Two proximity switches tell the lift's drive that the deck has gone too far up or down. They need a holder on the lift's base plate.

Heights are from the top of that plate, distances from the face of the steel flag that moves with the deck. M5 threads in the plate lie 47 mm from the flag, 13 mm to each side of the middle. The switches are M12 × 1, 50 mm long, with 17 mm nuts 4 mm thick. They point at the flag side by side, 26 mm apart and 95 mm up. Each must be adjustable by 5 mm up and down, and sense at 1 to 3 mm.

The flanges of two guide sleeves leave 60 mm across at the plate, and the lowered deck, with the flag's foot under it, comes down to 122 mm. Allow for a 20 N tug on a cable. One per vehicle, 60 a year.

An angle is enough: a foot on the base plate and an upright wall for the switches. It is laser-cut from 3 mm S235, folded once and zinc plated.

The wall's front face stands 27 mm from the flag. A 50 mm switch set halfway through it then ends 2 mm short of the flag, in the middle of its range. Two upright slots, 12.4 mm wide, let each switch move 5 mm either way on its own.

The bracket is 52 mm wide, which leaves 4 mm to each sleeve flange. It is 115 mm high, so a nut at the top of its slot still bears fully, and the lowered deck stays 7 mm above.

A 20 N tug at switch height bends the wall by about 0.2 mm, small against the 2 mm gap. The foot is 30 mm long, with two 5.5 mm holes.

The part in CadQuery (millimetres):

```python
"""Limit bracket, drawn in its place on the vehicle: the base plate's top is at z = 460, and the flag's face at x = 385."""

import cadquery as cq

CLEAR = {3: 3.4, 4: 4.5, 5: 5.5, 6: 6.6, 8: 9, 10: 11, 12: 13.5}  # clearance holes
SIDES = (-1, 1)
JACK_Z = 460
BRACKET_T = 3
SENSOR_D = 12
LIMIT_X = 358
LIMIT_Z = 555
LIMIT_Y = 13
LIMIT_SET = 5
LIMIT_HOLES = [(338, -13), (338, 13)]

top = LIMIT_Z + LIMIT_SET + 15

bracket = (
    cq.Workplane("XZ")
    .polyline([
        (LIMIT_X - 30, JACK_Z),
        (LIMIT_X, JACK_Z),
        (LIMIT_X, top),
        (LIMIT_X - BRACKET_T, top),
        (LIMIT_X - BRACKET_T, JACK_Z + BRACKET_T),
        (LIMIT_X - 30, JACK_Z + BRACKET_T),
    ])
    .close()
    .extrude(2 * LIMIT_Y, both=True)
)
bracket = bracket.edges(
    cq.selectors.NearestToPointSelector((LIMIT_X - BRACKET_T, 0, JACK_Z + BRACKET_T))
).fillet(BRACKET_T)
bracket = bracket.edges(
    cq.selectors.NearestToPointSelector((LIMIT_X, 0, JACK_Z))
).fillet(2 * BRACKET_T)

holes = (
    cq.Workplane("XY", origin=(0, 0, JACK_Z))
    .pushPoints(LIMIT_HOLES)
    .circle(CLEAR[5] / 2)
    .extrude(BRACKET_T)
)
slots = (
    cq.Workplane("YZ", origin=(LIMIT_X, 0, 0))
    .pushPoints([(side * LIMIT_Y, LIMIT_Z) for side in SIDES])
    .slot2D(2 * LIMIT_SET + SENSOR_D + 0.4, SENSOR_D + 0.4, 90)
    .extrude(-BRACKET_T)
)

result = bracket.cut(holes).cut(slots)
```
